The deck is the base plate of a benchtop seam welder head: the welding frame stands on it, the feed axis hangs beneath. Datum: top face, middle of front edge; x right, y back, mm.
- Posts below: M5 at x ±188, y 15/544.
- Frame: M6 at x ±191.5, y 287/374/420, and x ±161, y 333/439.5; left upright's 5 mm dowels at x −191.5, y 345/400.
- Feed supports below, centred at y 45.5/422.5: M6 at x ±45/±100, 5 mm dowels at x ±86.
- Carriage blocks, out to x ±90, travel through the deck from y 60 to 408. Bellows 242 wide slide 0.5 above it.
- Skirt: M4 at x ±187.2, y 100/354/483, and x ±60, y 15.8/543.2. End covers: M4 at x 0/±107.5.
- Circuit board below: M3 at x −183/−113, y 195/265/335; gas valve: M3 at x −125, y 484/520.
- Cables rise at x −163, y 374.
- Earth wire below: M4 at x −168, y 470. Cable tie mounts below: M3 at x −100, y 452; x −116, y 400; x −118, y 125.
- Load: 420 N. Yearly: 30.

One plate locates the frame above and the feed axis below, so all their holes are milled in one piece of 6061-T6, 406 x 559 x 10 mm.

- **Thickness.** The feed supports' M6 heads sink 6 mm, flush, so that the bellows slide over them; 4 mm is left under each head. Blind threads from below end at most 8.4 mm deep and don't break the top face.
- **Opening.** 188 x 358 mm gives the carriage blocks 4 mm a side and leaves 27 mm of plate under each side of the bellows.
- **Dowels.** The upright's two dowels enter a 5 mm hole and a 7 mm long slot that points at it, so their distance may be 1 mm out. The supports' dowels are pressed into the deck.
- **Strength.** Across the 36 mm cable hole and the upright's screw hole beside it, 66 mm of the side strip is left. Half the load there gives 210 x 170 x 359 / 529 = 24 N m over 1,107 mm³, about 22 MPa.

The model, in FreeCAD:

```python
"""Deck."""

import FreeCAD as App
import Part
from FreeCAD import Vector

DECK_W, DECK_D, DECK_T, DECK_R = 406, 559, 10, 10
THIN = 1.5
SKIRT_INSET = 3.3
SKIRT_X = DECK_W / 2 - SKIRT_INSET
CLEAT_BOLT = 11
UPPER_CLEATS = ((100, 354, 483), (-60, 60))  # along the skirt's sides and along its ends
POST_INSET = 15
POSTS = [(x, y) for x in (POST_INSET - DECK_W / 2, DECK_W / 2 - POST_INSET) for y in (POST_INSET, DECK_D - POST_INSET)]
WINDOW_W = 188  # the deck's opening under the bellows
SPOT_FACE, SPOT_D, SPOT_DEEP = (-158, 233), 44, 0.5
CABLE_WAY = (-163, 374)
CABLE_WAY_D = 36
EARTH_AT = (-168, 470)
EARTH_PAD = (14, 0.3)
GAS_Y = 502
BOARD_AT = (-148, 265)
BOARD_BOLTS = [(x, y) for x in (-35, 35) for y in (-70, 0, 70)]
VALVE_AT = (-125, GAS_Y)
VALVE_PITCH = 36
END_PITCH = 107.5
SPAN = 396
SUPPORT_T = 19
REAR_Y = 432
FRONT_Y = REAR_Y - SPAN
SUPPORT_BOLTS, SUPPORT_DOWELS = (-100, -45, 45, 100), (-86, 86)
UPRIGHT_T = 13
UPRIGHT_X = SPAN / 2
INNER_X = UPRIGHT_X - UPRIGHT_T
UPRIGHT_BOLTS, UPRIGHT_DOWELS = (287, 374, 420), (345, 400)
GUSSET_Y = (333, 439.5)
GUSSET_FOOT = 24
PITCH = {3: 0.5, 4: 0.7}
CLEAR = {5: 5.5, 6: 6.6}
SINK_D = {6: 11}
PIN_PRESS = 0.02
HEAD_SINK = 6
EDGE, CABLE_EDGE = 0.8, 1  # chamfers in view, and where cables pass
DOWEL = 5
DOWEL_SLOT = (7, DOWEL + 0.02)
Y, Z = Vector(0, 1, 0), Vector(0, 0, 1)


def level(places, z):
    return [(x, y, z) for x, y in places]


def cleat_holes(sides, ends):
    """Bolt places, inward of the skirt's inner face."""
    half_w, half_d = SKIRT_X - THIN - CLEAT_BOLT, DECK_D / 2 - SKIRT_INSET - THIN - CLEAT_BOLT
    return [(k * half_w, y) for k in (-1, 1) for y in sides] + [(x, DECK_D / 2 + k * half_d) for k in (-1, 1) for x in ends]


DECK_CLEAT_HOLES = cleat_holes(*UPPER_CLEATS)
FRAME_BOLTS = [(k * (UPRIGHT_X - UPRIGHT_T / 2), y) for k in (-1, 1) for y in UPRIGHT_BOLTS] + [(k * (INNER_X - GUSSET_FOOT), y) for k in (-1, 1) for y in GUSSET_Y]
FRAME_DOWELS = [(UPRIGHT_T / 2 - UPRIGHT_X, y) for y in UPRIGHT_DOWELS]  # the left upright is the master; the right one stands where the frame's cross pieces put it
SUPPORT_HOLES = [(x, y) for y in (REAR_Y - SUPPORT_T / 2, FRONT_Y + SUPPORT_T / 2) for x in SUPPORT_BOLTS]
SUPPORT_PINS = [(x, y) for y in (REAR_Y - SUPPORT_T / 2, FRONT_Y + SUPPORT_T / 2) for x in SUPPORT_DOWELS]
BOARD_HOLES = [(BOARD_AT[0] + x, BOARD_AT[1] + y) for x, y in BOARD_BOLTS]
VALVE_HOLES = [(VALVE_AT[0], VALVE_AT[1] + k * VALVE_PITCH / 2) for k in (-1, 1)]
END_HOLES = (-END_PITCH, 0, END_PITCH)
MOUNTS = {"feed motor": (-100, 452), "valve": (-116, 400), "front lead": (-118, 125)}  # the tie mounts


def slab(w, d, h, y, r):
    """A rounded rectangle round (0, y), from z = 0 downward."""
    box = Part.makeBox(w, d, h, Vector(-w / 2, y - d / 2, -h))
    return box.makeFillet(r, [e for e in box.Edges if e.BoundBox.ZLength > h / 2])


def drill(places, way, d, deep):
    return [Part.makeCylinder(d / 2, deep, Vector(*p), way) for p in places]


def lead_in(places, way, d, size):
    return [Part.makeCone(d / 2 + size, d / 2, size, Vector(*p), way) for p in places]


def bore_through(places, way, d, thick, edge):
    far = [Vector(*p) + way * thick for p in places]
    return drill(places, way, d, thick) + lead_in(places, way, d, edge) + lead_in(far, way * -1, d, edge)


def tap(places, way, m, deep):
    """Blind threads, with the core hole two pitches deeper."""
    return drill(places, way, m, deep) + drill(places, way, m - PITCH[m], deep + 2 * PITCH[m])


def counterbore(places, way, m, thick, sink):
    return drill(places, way, CLEAR[m], thick) + drill(places, way, SINK_D[m], sink)


def countersink(places, way, m, thick):
    return drill(places, way, CLEAR[m], thick) + lead_in(places, way, m, 0.62 * m)


def dowel_pair(hole, slot, deep):
    """A reamed hole and a slot in line with it along y, both downward: the dowels go in however their distance scatters."""
    x, y = slot
    length, width = DOWEL_SLOT
    r, half = width / 2, (length - width) / 2
    a, b = Vector(x - r, y - half, 0), Vector(x - r, y + half, 0)
    c, d = Vector(x + r, y + half, 0), Vector(x + r, y - half, 0)
    outline = Part.Wire([
        Part.LineSegment(a, b).toShape(),
        Part.Arc(b, Vector(x, y + length / 2, 0), c).toShape(),
        Part.LineSegment(c, d).toShape(),
        Part.Arc(d, Vector(x, y - length / 2, 0), a).toShape(),
    ])
    return drill([hole], Z * -1, DOWEL, deep) + [Part.Face(outline).extrude(Vector(0, 0, -deep))]


DOWN = Z * -1

deck = slab(DECK_W, DECK_D, DECK_T, DECK_D / 2, DECK_R)
deck = deck.makeChamfer(EDGE, [e for e in deck.Edges if e.CenterOfMass.z > -EDGE / 2])

cuts = [slab(WINDOW_W, SPAN - 2 * SUPPORT_T, DECK_T, REAR_Y - SPAN / 2, 8)]
cuts += drill([SPOT_FACE], DOWN, SPOT_D, SPOT_DEEP)
cuts += bore_through([CABLE_WAY], DOWN, CABLE_WAY_D, DECK_T, CABLE_EDGE)
cuts += countersink(POSTS, DOWN, 5, DECK_T)
cuts += counterbore(SUPPORT_HOLES, DOWN, 6, DECK_T, HEAD_SINK)
cuts += drill(FRAME_BOLTS, DOWN, CLEAR[6], DECK_T)
cuts += drill(SUPPORT_PINS, DOWN, DOWEL - PIN_PRESS, DECK_T)
cuts += dowel_pair(*FRAME_DOWELS, DECK_T)
cuts += tap(level(BOARD_HOLES + VALVE_HOLES, -DECK_T), Z, 3, 7)
cuts += drill([(*EARTH_AT, -DECK_T)], Z, *EARTH_PAD)  # left bare for the earth bond
cuts += tap(level([EARTH_AT, *DECK_CLEAT_HOLES], -DECK_T), Z, 4, 7)
cuts += tap(level(MOUNTS.values(), -DECK_T), Z, 3, 6)
for y, way in ((0, Y), (DECK_D, Y * -1)):
    cuts += tap([(x, y, -DECK_T / 2) for x in END_HOLES], way, 4, 10)

result = deck.cut(cuts)
Part.show(result)
```
